- Insulates the copper in one slot of a motor stator from the steel; 48 V supply, winding at about 110 °C, potted in epoxy afterwards.
- The slot runs straight through a 49 mm stack. It lies between two teeth 3.8 wide, 30° apart, with parallel flanks.
- Measured from the motor's axis, the tooth shoes' backs are at 16.2 and the floor at 25.4, both square to their tooth. The middle of the floor is cut square to the slot at 26. Corners are R0.3.
- The slot's mouth is 2 wide and must stay open for winding.
- Plastic bridges, 3.7 wide and 1.6 high, sit on each tooth at both ends; no steel may show between them and the liner.
- Every 0.1 mm of thickness is lost to the winding.
- Quantity: 240,000 a year.

I use 0.25 mm polyester film, cut flat on a steel-rule die and creased hot. At 110 °C it is within the 130 °C class of the film, and it takes only 0.25 mm from each flank.

Six creases make seven flats: shoe, flank, floor, the square middle, then floor, flank and shoe again. Folding it over both shoes covers the steel next to the innermost turns and hooks the liner in the slot while it is wound. The film stops at the edges of the mouth, so the 2 mm opening stays clear. The outside of each crease is R0.5, larger than the slot's R0.3 corner.

The liner is 51 long, so 1 mm stands out at each end and laps the sides of the bridges. That closes the joint where wire turns the corner over steel.

The model, in build123d:

```python
"""Slot liner."""

import math
from functools import cache
from build123d import *

SHEET_T, SHEETS, TEETH = 0.5, 98, 12
STACK_L = SHEETS * SHEET_T
TOOTH_W = 3.8
SLOT_MOUTH = 2
SHOE_BACK, SLOT_FLOOR, SLOT_END = 16.2, 25.4, 26  # shoe and floor lie square to their tooth; the end lies square to the slot
HALF_PITCH = 180 / TEETH
FILM_T = 0.25
LINER_LAP = 1


def polar(radius, degrees):
    return radius * math.cos(math.radians(degrees)), radius * math.sin(math.radians(degrees))


def slot_wall(inset=0):
    """One side of a slot that lies about the X axis, or a line inset from it: the shoe's tip, both ends of the flank, and the floor's end."""
    cos, sin = polar(1, HALF_PITCH)
    shoe, floor, end, mouth = SHOE_BACK + inset, SLOT_FLOOR - inset, SLOT_END - inset, SLOT_MOUTH / 2 + inset
    flank = [(x * cos + (TOOTH_W / 2 + inset) * sin, x * sin - (TOOTH_W / 2 + inset) * cos) for x in (shoe, floor)]
    return [((shoe - mouth * sin) / cos, mouth), *flank, (end, (floor - end * cos) / sin)]


def both_sides(half):
    return [(x, -y, *radius) for x, y, *radius in half] + half[::-1]


LINER_L, LINER_CORNERS, LINER_BEND_R = STACK_L + 2 * LINER_LAP, both_sides(slot_wall(FILM_T / 2)), FILM_T


@cache
def make_slot_liner():
    """Film folded over both shoes, both flanks and the floor. Its ends stand out of the stack and lap the plastic bridges on the teeth."""
    with BuildPart() as liner:
        with BuildSketch():
            with BuildLine():
                FilletPolyline(*LINER_CORNERS, radius=LINER_BEND_R + FILM_T / 2)
            trace(line_width=FILM_T)
        extrude(amount=LINER_L)
    return liner.part


result = make_slot_liner()
```
